Design the rear cover of a servo motor, over its encoder. Heights count from the seam with the bracket; y points up.

- Bracket: 40 square, corners cut back to 12.5 from the centre lines with 5.3 radii. A spigot, 2.1 in from the outline, rises 2. In it are M2 holes at ±(8.4, 15.8), 4.6 deep.
- A seal 2 high lies 1.15 to 2.0 in from the outline and must be pressed to 1.6.
- The encoder reaches 19.5 within 12 of its axis, 17.8 at the screw heads in its ears, and 17.3 elsewhere. In plan it is 14.7 in radius, with ears to 18.5 at 30° and 210° from x, and boards 11 wide that reach down to y = -17.1.
- An 8 mm lead, already plugged in, leaves upward at height 17.4. Under the top wall it carries a hexagonal sleeve, 10.8 across flats and 2.5 long, that must take pull, push and twist.
- A rubber piece on the lead closes the exit toward the seam: web 10.2 wide, lips 2 apart, with half a collar 3 high.
- Room: 37.7 behind the seam.
- IP40, 100 °C, 20,000 a year.

The lead is plugged in before the cover goes on, so the exit can't be a hole. It is a slot 9.8 mm wide, open at the rim, which slides over the rubber; a moulded half collar behind the lead completes the rubber's half.

I mould the cover in PBT-GF30 with 2 mm walls. The sleeve decides its length: with a corner pointing rearward it reaches 17.4 + 6.2 = 23.6, so the ceiling lies at 23.7 and the outside at 25.7. Two cheeks hold the sleeve's flats, and a forked shelf holds it up against the top wall.

A rebate 1.6 mm deep behind a 0.85 mm lip presses the seal. Two columns stand on the spigot, so the screws can't crush it further. They are cored to keep the walls even. At those two corners the end steps down 2.5 mm, which sinks the screw heads.

The part in build123d (millimetres):

```python
"""Encoder cover."""

from math import cos, radians, sin, tan
from build123d import *

SQUARE = 40
HALF = SQUARE / 2
FLUTE_SIDE = 12.5
FLUTE_R = 3
COVER_FLUTE_R = 5.3
LOBE_R = 2
M2_CLEAR = 2.3
LEAD_IN = 0.3
STACK_AT = 12.3
SHEET_T, SHEETS = 0.35, 100  # toothed sheets in the motor's stack, whose length sets where the seam lies
END_SHEETS = 5  # without teeth, at each end
TEETH_L, END_L = SHEET_T * SHEETS, SHEET_T * END_SHEETS
TEETH_AT = STACK_AT + END_L
TEETH_END = TEETH_AT + TEETH_L
REAR_AT = TEETH_END + END_L
REAR_L = 11.5
COVER_AT = REAR_AT + REAR_L
DECK_H = 2
COVER_SCREW_X, COVER_SCREW_Y = 8.4, 15.8
COVER_SCREWS = [(COVER_SCREW_X, COVER_SCREW_Y), (-COVER_SCREW_X, -COVER_SCREW_Y)]
PLASTIC_DRAFT = 1
RIB_DRAFT = 0.5
MOULD_R = 0.5
BODY_L = 88
COVER_L = BODY_L - COVER_AT
COVER_DRAFT = 0.75
COVER_WALL, COVER_LIP, REBATE_DEPTH = 2, 0.85, 1.6
COVER_STEP_R, COVER_STEP_DEPTH = 2, 2.5
COVER_STEP_SIDES = (30, 82)
COLUMN_R, COLUMN_W, COLUMN_HEAD_R, COLUMN_HEAD_H = 2.2, 4.7, 3.1, 3
COLUMN_CORE_W, COLUMN_CORE_L = 2.55, 0.8  # cored toward the corner, to keep the wall even
SIGNAL_D, SIGNAL_AT = 8, 79.7
EXIT_R = 6.6
EXIT_H = 3
SLOT_R = 4.9
EXIT_Z = SIGNAL_AT - COVER_AT
EXIT_Y = HALF - EXIT_Z * tan(radians(COVER_DRAFT))
SIGNAL_STOP = dict(cable_d=SIGNAL_D, flats=10.8, length=2.5)
RIB_T, STOP_PLAY, JACKET_PLAY = 1.1, 0.05, 0.15  # the ribs of the sleeve's pocket, and the play on each side of the sleeve and of the lead
DOWN = (Align.CENTER, Align.CENTER, Align.MAX)


def slope(length, angle):
    return length * tan(radians(angle))


def turned(x, y, angle):
    a = radians(angle)
    return x * cos(a) - y * sin(a), x * sin(a) + y * cos(a)


def level(z):
    return Plane.XY.offset(z)


def rounded(*corners):
    """An outline from corners (x, y) or (x, y, radius)."""
    with BuildSketch() as outline:
        Polygon(*[c[:2] for c in corners], align=None)
        for c in (c for c in corners if len(c) == 3):
            fillet(outline.vertices().sort_by_distance(c[:2])[0], c[2])
    return outline.sketch


def half_section(*corners):
    """A section to revolve about Z, from corners (r, z) or (r, z, radius)."""
    return Plane.XZ * rounded(*corners)


def fluted(inset=0.0, flute_r=FLUTE_R):
    """The body's section, a square with a flute at each corner, set in all round."""
    half, side = HALF - inset, FLUTE_SIDE - inset
    with BuildSketch() as section:
        Rectangle(2 * half, 2 * half)
        with GridLocations(2 * (side + HALF), 2 * (side + HALF), 2, 2):
            RectangleRounded(SQUARE, SQUARE, min(flute_r + inset, half - side - max(LOBE_R - inset, 0.4) - 0.1), mode=Mode.SUBTRACT)
        fillet([v for v in section.vertices() if max(abs(v.X), abs(v.Y)) > half - 0.01], max(LOBE_R - inset, 0.4))
    return section.sketch


EXIT_PLANE = Plane((0, EXIT_Y, EXIT_Z), x_dir=(-1, 0, 0), z_dir=(0, cos(radians(COVER_DRAFT)), sin(radians(COVER_DRAFT))))


def cover_step(wider=0.0):
    """The plan of the step in a corner of the cover, in which a screw's head sits."""
    with BuildSketch() as plan:
        first, last = COVER_STEP_SIDES
        corner = Vector(COVER_SCREW_X, COVER_SCREW_Y) - Vector(*turned((COVER_STEP_R + wider) / sin(radians(last - first) / 2), 0, (first + last) / 2))
        Polygon(corner, *[corner + Vector(*turned(14, 0, side)) for side in COVER_STEP_SIDES], align=None)
        fillet(plan.vertices().sort_by(Axis.Y)[0], COVER_STEP_R + wider)
    return plan.sketch


ceiling, seat = COVER_L - COVER_WALL, COVER_L - COVER_STEP_DEPTH
with BuildPart() as part:
    extrude(fluted(0, COVER_FLUTE_R), COVER_L, taper=COVER_DRAFT)
    fillet(part.edges().group_by(Axis.Z)[-1], MOULD_R)
    loft([level(z) * fluted(COVER_WALL + slope(z, COVER_DRAFT), COVER_FLUTE_R) for z in (0, ceiling)], ruled=True, mode=Mode.SUBTRACT)
    fillet(part.edges().filter_by_position(Axis.Z, ceiling - 0.01, ceiling + 0.01), LEAD_IN)
    extrude(fluted(COVER_LIP, COVER_FLUTE_R), REBATE_DEPTH, mode=Mode.SUBTRACT)
    # two screw columns, which stand on the rear bracket's deck
    with BuildSketch(level(DECK_H)) as columns:
        with Locations((COVER_SCREW_X - COLUMN_R, COVER_SCREW_Y - COLUMN_R)):
            Rectangle(COLUMN_W, COLUMN_W, align=(Align.MIN, Align.MIN))
        fillet(columns.vertices().sort_by_distance((0, 0))[0], COLUMN_R)
        add(columns.sketch_local, rotation=180)
    extrude(amount=ceiling - DECK_H, taper=-PLASTIC_DRAFT / 2)
    with Locations(level(ceiling)), Locations(*COVER_SCREWS):
        Cone(COLUMN_R, COLUMN_HEAD_R, COLUMN_HEAD_H, align=DOWN)
    for angle in (0, 180):
        extrude(level(COVER_L) * Rot(Z=angle) * cover_step(), -COVER_STEP_DEPTH, taper=PLASTIC_DRAFT, mode=Mode.SUBTRACT)
    with BuildSketch(level(DECK_H)):
        with PolarLocations(0, 2), Locations(Vector(*COVER_SCREWS[0]) + Vector(*turned(COLUMN_CORE_L / 2, 0, 45))):
            SlotCenterToCenter(COLUMN_CORE_L, COLUMN_CORE_W, rotation=45)
    extrude(amount=seat - COVER_WALL - DECK_H, taper=PLASTIC_DRAFT / 2, mode=Mode.SUBTRACT)
    with Locations(level(seat)), Locations(*COVER_SCREWS):
        Cone(M2_CLEAR / 2 - 0.07, M2_CLEAR / 2 - 0.02, COVER_WALL, align=DOWN, mode=Mode.SUBTRACT)
    # pocket for the lead's sleeve: a cheek at each flat, and a forked shelf under it
    pocket_w, shelf = SIGNAL_STOP["flats"] + 2 * STOP_PLAY, HALF - COVER_WALL - slope(ceiling, COVER_DRAFT) - SIGNAL_STOP["length"] - STOP_PLAY
    with BuildSketch(level(ceiling)):
        with Locations((0, shelf - RIB_T)), GridLocations(pocket_w + RIB_T, 0, 2, 1):
            Rectangle(RIB_T, RIB_T + SIGNAL_STOP["length"] + COVER_WALL / 2, align=(Align.CENTER, Align.MIN))
    extrude(amount=EXIT_Z - SIGNAL_D / 2 - ceiling, taper=RIB_DRAFT)
    with BuildSketch(level(ceiling)):
        with Locations((0, shelf)):
            Rectangle(pocket_w + RIB_T, RIB_T, align=(Align.CENTER, Align.MAX))
    extrude(amount=EXIT_Z - ceiling, taper=RIB_DRAFT)
    with BuildSketch(EXIT_PLANE):
        Circle(SIGNAL_D / 2 + JACKET_PLAY)
    extrude(amount=-HALF / 2, mode=Mode.SUBTRACT)
    # half collar behind the lead, and the slot in which the grommet slides
    collar = half_section((0, -0.5), (EXIT_R, -0.5), (EXIT_R - slope(EXIT_H + 0.5, 2), EXIT_H, MOULD_R), (0, EXIT_H))
    revolve(EXIT_PLANE.location * collar, EXIT_PLANE.location.z_axis, 180)
    with BuildSketch(EXIT_PLANE.offset(EXIT_H)):
        with Locations((0, -EXIT_Z / 2)):
            SlotCenterToCenter(EXIT_Z, 2 * (SLOT_R + slope(EXIT_H + 1, 2)), rotation=90)
    extrude(amount=-EXIT_H - COVER_WALL - 0.5, taper=2, mode=Mode.SUBTRACT)

result = part.part
```
